- Stiffens the long front rim of a busbar chamber from behind, holds the clear finger guards, and at the bottom guides the door's stay. One part for top and bottom.
- Datum: rear face of the rim at the opening's edge, mid-length; y towards the hinges.
- Rim: 20 wide, 860 between the end lips.
- Guards: rear faces 50.5 behind the datum, edges 20 inside the opening. Their M6 studs stand 30 inside it, at y ±59 and ±359. No 12 mm finger may pass.
- Support rails, 290 x 92, must enter upright from the front through the opening, 360 high.
- Stay: a slider with neck 11.4 and head 18 runs 26.4 behind the rim, from y -280 to 120.5, where it must stop. A 70 N spring pinches it to the track. It has to be entered from inside the opening.
- A 50 N shove on the open door pulls the stay with 325 N.
- Nuts in the panel leave 7 free outside the opening's edge, 29 behind the rim.
- 2,000 a year.

One strip of 1.6 mm DC01 does all three jobs. It is laser cut and folded to a Z, 856 long: a 10 mm heel against the rim, a web 50.5 deep, and a ledge turned 14 into the opening. Heel and web make a channel of the rim.

The ledge ends 6 from the guards' edges, so no finger passes there. Only four tabs, 20 wide, reach further in to carry the studs. A ledge as deep as the tabs all along would leave 280 between top and bottom, and the 290 rails couldn't enter upright.

The slot is 12 wide, 0.6 more than the slider's neck, which leaves room for powder coat. Its end stops the door: 325 N on 11.4 x 1.6 is 18 MPa. A 19 mm keyhole, 20 beyond the slider's travel, lets the 18 mm head through, and the slider can't reach it in use. A finger fits it too, but live metal is about 100 away.

The upper angle has the slot too, unused, so that one part fits both places.

The part in CadQuery (millimetres):

```python
"""Rim angle. Welded behind a long rim, it stiffens it and carries the shroud, and the lower one is the stay's track; its heel is the y axis."""

import math
import cadquery as cq

SHEET = 1.6
HEIGHT = 400
DEPTH = 200
RIM = 20
RIM_REAR = DEPTH - SHEET
OPENING_Z = HEIGHT / 2 - RIM
ANGLE_LENGTH, ANGLE_WIDTH, ANGLE_HIGH = 856, 50.5, 10  # stiffens each long rim from behind
LEDGE, LEDGE_TAB = 14, 20  # its rear edge turns in to carry the shroud, with a tab at each stud
DOOR_SWING = math.radians(120)
HINGE_X = 180
HINGE_Y = 437
STAY_X, STAY_Y = 172, 200  # its pin on the door
STAY_LENGTH = 480
STAY_SLOT, SLIDER_PLAY = 12, 0.6  # with room for the powder coat
KEYHOLE, KEYHOLE_PAST = 19, 20  # the slider enters beyond its travel
STAY_OPEN = cq.Vector(
    HINGE_X + (STAY_X - HINGE_X) * math.cos(DOOR_SWING) - (STAY_Y - HINGE_Y) * math.sin(DOOR_SWING),
    HINGE_Y + (STAY_X - HINGE_X) * math.sin(DOOR_SWING) + (STAY_Y - HINGE_Y) * math.cos(DOOR_SWING),
)
SLIDER_SHUT = STAY_Y - STAY_LENGTH
SLIDER_OPEN = STAY_OPEN.y - math.sqrt(STAY_LENGTH**2 - (STAY_OPEN.x - STAY_X) ** 2)
SHROUD, SHROUD_GAP = (412, 320), 6
SHROUD_STUDS = (300, 300, 2, 2)  # pitches and counts
SHROUD_PITCH = SHROUD[0] + SHROUD_GAP
LEDGE_STUD = OPENING_Z - SHROUD_STUDS[1] / 2  # from the rim angle's face
LEDGE_TABS = [(i * SHROUD_PITCH + j * SHROUD_STUDS[0]) / 2 for i in (-1, 1) for j in (-1, 1)]

ANGLE_SECTION = [
    (-ANGLE_WIDTH, -LEDGE),
    (-ANGLE_WIDTH, 0),
    (0, 0),
    (0, ANGLE_HIGH),
    (-SHEET, ANGLE_HIGH),
    (-SHEET, SHEET),
    (-ANGLE_WIDTH - SHEET, SHEET),
    (-ANGLE_WIDTH - SHEET, -LEDGE),
]


def stay_slot():
    """The slider's track and its keyhole, along y of the rim angle, which lies turned over at the bottom."""
    stop, keyhole = SLIDER_PLAY / 2 - SLIDER_OPEN, KEYHOLE_PAST - SLIDER_SHUT
    return (
        cq.Workplane("XY", origin=(STAY_X - RIM_REAR, 0, 0))
        .pushPoints([(0, (stop + keyhole) / 2)])
        .slot2D(keyhole - stop + STAY_SLOT, STAY_SLOT, 90)
        .extrude(SHEET)
        .pushPoints([(0, keyhole)])
        .circle(KEYHOLE / 2)
        .extrude(SHEET)
    )


def bend(x, z):
    """Selects the long edge at a corner of the section."""
    return cq.selectors.NearestToPointSelector((x, 0, z))


angle = (
    cq.Workplane("XZ")
    .polyline(ANGLE_SECTION)
    .close()
    .extrude(ANGLE_LENGTH / 2, both=True)
    .edges(bend(-ANGLE_WIDTH, 0) + bend(-SHEET, SHEET))
    .fillet(SHEET)
    .edges(bend(-ANGLE_WIDTH - SHEET, SHEET) + bend(0, 0))
    .fillet(2 * SHEET)
)

tabs = (
    cq.Workplane("YZ", origin=(-ANGLE_WIDTH, 0, -LEDGE_STUD))
    .pushPoints([(y, 0) for y in LEDGE_TABS])
    .circle(LEDGE_TAB / 2)
    .extrude(-SHEET)
    .pushPoints([(y, (LEDGE_STUD - LEDGE) / 2) for y in LEDGE_TABS])
    .rect(LEDGE_TAB, LEDGE_STUD - LEDGE)
    .extrude(-SHEET)
)

result = angle.union(tabs).cut(stay_slot())
```
